Please design one half of a pair of hand pliers: jaw, joint and handle core. Datum: pivot at mid-thickness, x towards the handle, z towards the front face at 5.5 mm. Your jaw lies at −x, −y and your handle at +x, +y, leaning 10° outward.

- Partner: disc below z = 0, 12.3 mm radius; recess above, 12.75 mm. Cutting edge at y = 0, z = 3.65, x = −12.75 to −25.5; toothed pipe notch to −38.9; flat jaw to −51.3. Radial stop faces: jaw 21° from +y towards −x, neck 25° from −y towards +x.
- Pivot pin: 8.97 mm, with a 90° cone, 11.5 mm at the front face. You turn on it.
- Handle sleeve: bore on a 300 mm arc, centred 50 mm along the handle and 292 mm inward; 10.45 × 10.5 mm at 23 mm, 6.8 × 7.7 mm at 122 mm; 2.8 × 5.7 mm windows outside at 72 and 104 mm.

Squeeze: 500 N at 105 mm. Hardening is once, whole; local treatment is subcontracted. 100,000 a year.

Everything here hangs on one piece of steel being tough at its roots and hard at its edge. I forge it in 42CrMo4, harden it to 45 HRC throughout and send the edge out for 58.

The joint is cut to half thickness: my disc has 12.3 mm radius, and the recess for the partner's has 12.75 mm, with R0.5 round its floor. The bore is 9 mm, which leaves 0.03 mm of play on the pin. My stop faces are radial too, 21° on the jaw and 25° on the neck, so they meet the partner's flat.

The edge is a 90° wedge at z = 3.65, backed by a 2.5 mm deep pocket for offcuts that runs out with R4. The flat jaw lies 0.1 mm behind the middle plane, so the edges meet first.

The shank is 0.1 mm larger than the sleeve's bore, with 6° of forging draft. At 32 mm it sees about 500 × 73 / 116 mm³ = 315 MPa. Two barbs on its back, 0.6 to 0.8 mm proud, catch in the sleeve's windows.

The part in CadQuery (millimetres):

```python
"""Front half."""

import cadquery as cq
from math import cos, radians, sin, sqrt, tan

HEAD_T = 11
HEAD_W, TIP_W = 28.5, 7
FACE, SIDE = HEAD_T / 2, HEAD_W / 2
TIP_X, KNEE_X, FACET_X = -51.3, -18.3, -6.5  # a forged facet runs along the jaw's back, from the tip to FACET_X
FACET_DEPTH = 4  # at the knee, on both faces
DISC_R, RECESS_R = 12.3, 12.75
ROOT_R = 0.5  # in the corners where jaw and neck spring from the disc, and round the recess's floor
JOINT_PLAY = 0.02  # between the discs, and all the end play that the joint has
JAW_SHOULDER, NECK_SHOULDER = 21, 25  # degrees from the y axis; the shoulders meet when fully open
JAW_GAP = 0.2  # a hairline, so that the cutting edges meet first
GROOVES, GROOVE_X, GROOVE_PITCH, GROOVE_DEPTH = 12, -49.5, 0.9, 0.35
PIPE_X, PIPE_L = -32.2, 13.4
PIPE_TEETH = [(0, 2.6), (1.1, 3.5), (2.2, 2.4), (3.4, 3), (4.4, 1.8), (5.6, 2)]
BEVEL_W = 1.75
LAND, HEEL_R = 0.2, 0.4
POCKET_W, POCKET_R = 2.5, 4  # in each jaw, and where it runs out into the disc
CUTTER_X = PIPE_X + PIPE_L / 2
EDGE_Z = FACE - BEVEL_W - LAND / 2
RIVET_HEAD_D = 11.5
BORE_D = 9
LEAN = 10
COLLAR_U = 13.2
NECK_X, NECK_Y, BEND_R = 11.5, 2.7, 10  # the neck's inner side begins here, and its back bends to run beside it
NECK_ANGLE, NECK_END = 16, 22  # under the sleeve's front end both rise at this angle, and have run out at this x
FORGE_DRAFT = 6
BOW_U, BOW_V, BOW_R = 50, 8, 300  # crest and radius of the shank's arc
FLARE = [(COLLAR_U, -6.3, 7.9, 6.7, 1), (15.5, -5.45, 7.1, 6.05, 1), (18, -4.95, 6.45, 5.55, 1), (20.5, -4.8, 6.05, 5.35, 1),
         (23, -4.75, 5.8, 5.3, 1)]
SHANK = [FLARE[-1], (32, -4.65, 4.9, 5.15, 0.9), (42, -4.5, 4.55, 5, 0.82), (53, -4.2, 4.5, 4.95, 0.78),
         (64, -3.8, 4.5, 4.9, 0.75), (76, -3.3, 4.45, 4.8, 0.75), (88, -3, 4.4, 4.7, 0.75), (100, -2.9, 4.35, 4.55, 0.75),
         (111, -2.85, 4.25, 4.3, 0.75), (122, -2.8, 4.1, 3.9, 0.7)]
DROOP = 0.22
SHANK_END = 3.5
BARB_U = (72, 104)
BARB = [(-1.1, 0, 5.1, 2.5, 0.9), (1.1, 0, 4.2, 2.3, 0.9)]
BEYOND = 300  # size of the blocks that trim the part


def on_handle(u, v):
    lean = radians(LEAN)
    return u * cos(lean) - v * sin(lean), u * sin(lean) + v * cos(lean)


def arc(u):
    """The v of the shank's arc."""
    return BOW_V - BOW_R + sqrt(BOW_R**2 - (u - BOW_U) ** 2)


JAW_BACK = [(-SIDE * tan(radians(JAW_SHOULDER)), -SIDE), (KNEE_X, -SIDE), (TIP_X, -TIP_W / 2)]
RISE = (NECK_END - NECK_X) * tan(radians(NECK_ANGLE))
NECK = [(NECK_X, NECK_Y), (NECK_END, NECK_Y + RISE), (NECK_END, SIDE + RISE), (NECK_X, SIDE), (SIDE * tan(radians(NECK_SHOULDER)), SIDE)]


def section(u, inner, outer, half, full):
    """A full oval across the handle, with draft from its middle plane."""
    seam = (inner + outer) / 2
    reach, rise = full * (outer - inner) / 2, full * half
    side = tan(radians(FORGE_DRAFT)) * rise
    return (
        cq.Workplane("YZ", origin=(u, 0, 0))
        .moveTo(inner, 0)
        .bezier([(inner + side, rise), (seam - reach, half), (seam, half)], includeCurrent=True)
        .bezier([(seam + reach, half), (outer - side, rise), (outer, 0)], includeCurrent=True)
        .bezier([(outer - side, -rise), (seam + reach, -half), (seam, -half)], includeCurrent=True)
        .bezier([(seam - reach, -half), (inner + side, -rise), (inner, 0)], includeCurrent=True)
        .close()
        .val()
    )


def dome(row, length):
    """The sections that close a handle behind its last one."""
    u, inner, outer, half, full = row
    rows = []
    for angle in range(0, 90, 14):
        size, along = cos(radians(angle)), sin(radians(angle))
        v, wide = (inner + outer) / 2 - DROOP * length * along, size * (outer - inner) / 2
        rows.append((u + length * along, v - wide, v + wide, size * half, full))
    return rows


def bar(rows):
    """A bar through its sections."""
    return cq.Workplane(obj=cq.Solid.makeLoft([section(*row) for row in rows]))


def jaw_line():
    """The working side of a jaw from its tip to the joint's axis: flat jaw, pipe grip, cutter."""
    y = -JAW_GAP / 2
    points = [(TIP_X, y)]
    for k in range(GROOVES):
        x = GROOVE_X + k * GROOVE_PITCH
        points += [(x - GROOVE_DEPTH, y), (x, y - GROOVE_DEPTH), (x + GROOVE_DEPTH, y)]
    points += [(PIPE_X - PIPE_L / 2, y), *((PIPE_X - along, -deep) for along, deep in PIPE_TEETH[:0:-1])]
    points += [*((PIPE_X + along, -deep) for along, deep in PIPE_TEETH), (PIPE_X + PIPE_L / 2, 0)]
    return points + [(0, 0)]


def forged_planes():
    """The facets along a jaw's back, and the drafted end of the head where the shank begins; the metal lies behind them."""
    for way in (1, -1):
        tip, end = cq.Vector(TIP_X, -TIP_W / 2, way * FACE), cq.Vector(FACET_X, -SIDE, way * FACE)
        knee = cq.Vector(KNEE_X, -SIDE, way * (FACE - FACET_DEPTH))
        yield cq.Plane(tip, end - tip, (knee - tip).cross(end - tip) * way)
        yield cq.Plane((*on_handle(COLLAR_U, 0), way * (FACE + 2)), (*on_handle(0, 1), 0),
                       (*on_handle(1, 0), way * tan(radians(FORGE_DRAFT))))


def on_arc(rows, start=0):
    """The shank's sections in the handle's frame."""
    return [(start + u, arc(start + u) + inner, arc(start + u) + outer, half, full)
            for u, inner, outer, half, full in rows]


def head(reach):
    """Jaw, disc and neck in plan, reaching equally far to both sides of the middle plane."""
    return (
        cq.Workplane("XY", origin=(0, 0, -reach))
        .circle(DISC_R)
        .extrude(2 * reach)
        .polyline(jaw_line() + JAW_BACK)
        .close()
        .extrude(2 * reach)
        .polyline([(0, 0), *NECK])
        .close()
        .extrude(2 * reach)
        .edges("|Z")
        .filter(lambda e: abs(e.Center().Length - DISC_R) < 0.01 and abs(e.Center().y) > 1)
        .fillet(ROOT_R)
        .edges(cq.selectors.NearestToPointSelector((-DISC_R, 0, 0)))
        .fillet(HEEL_R)
        .edges(cq.selectors.NearestToPointSelector((NECK_X, SIDE, 0)))
        .fillet(BEND_R)
    )


def shank():
    """The head's faces and the neck's sides are cut on until they run out in the flare."""
    rows = on_arc(SHANK)
    beside_neck = cq.Workplane("XY").box(NECK_END, HEAD_W, 2 * HEAD_T, centered=(False, False, True)).cut(head(HEAD_T))
    return (
        bar(on_arc(FLARE))
        .union(bar(rows))
        .union(bar(dome(rows[-1], SHANK_END)))
        .rotate((0, 0, 0), (0, 0, 1), LEAN)
        .intersect(cq.Workplane("XY").box(BEYOND, BEYOND, HEAD_T))
        .cut(beside_neck)
    )


# Jaw, joint disc and shank in one
part = head(FACE)
for plane in forged_planes():
    part = part.cut(cq.Workplane(plane).rect(BEYOND, BEYOND).extrude(BEYOND))
part = part.union(shank())
for u in BARB_U:
    part = part.union(bar(on_arc(BARB, start=u)).rotate((0, 0, 0), (0, 0, 1), LEAN))

# Recess for the other half's disc
floor = JOINT_PLAY / 2
recess = (
    cq.Workplane("XY", origin=(0, 0, floor))
    .circle(RECESS_R)
    .extrude(-HEAD_T)
    .faces(">Z")
    .edges()
    .fillet(ROOT_R)
)

# Offcut pocket; its floor is the cutter's rear bevel
pocket = (
    cq.Workplane("XY", origin=((CUTTER_X - RECESS_R) / 2, POCKET_R - POCKET_W, EDGE_Z - LAND / 2 - POCKET_W - HEAD_T))
    .slot2D(-RECESS_R - CUTTER_X + 2 * POCKET_R, 2 * POCKET_R)
    .extrude(HEAD_T + POCKET_R - LAND)
    .faces(">Z")
    .edges()
    .chamfer(POCKET_R - LAND)
)

# Front bevel: it ends round at the half's own disc
heel = -DISC_R
bevel = (
    cq.Workplane("XY")
    .box(heel - PIPE_X, 2 * BEVEL_W, 4 * BEVEL_W)
    .edges("|Z")
    .fillet(HEEL_R)
    .translate(((PIPE_X + heel) / 2, BEVEL_W, 0))
    .rotate((0, 0, 0), (1, 0, 0), 45)
    .translate((0, 0, EDGE_Z + LAND / 2))
)

result = (
    part.cut(recess)
    .cut(pocket)
    .cut(bevel)
    .copyWorkplane(cq.Workplane("XY", origin=(0, 0, FACE)))
    .cskHole(BORE_D, RIVET_HEAD_D, 90)
)
```
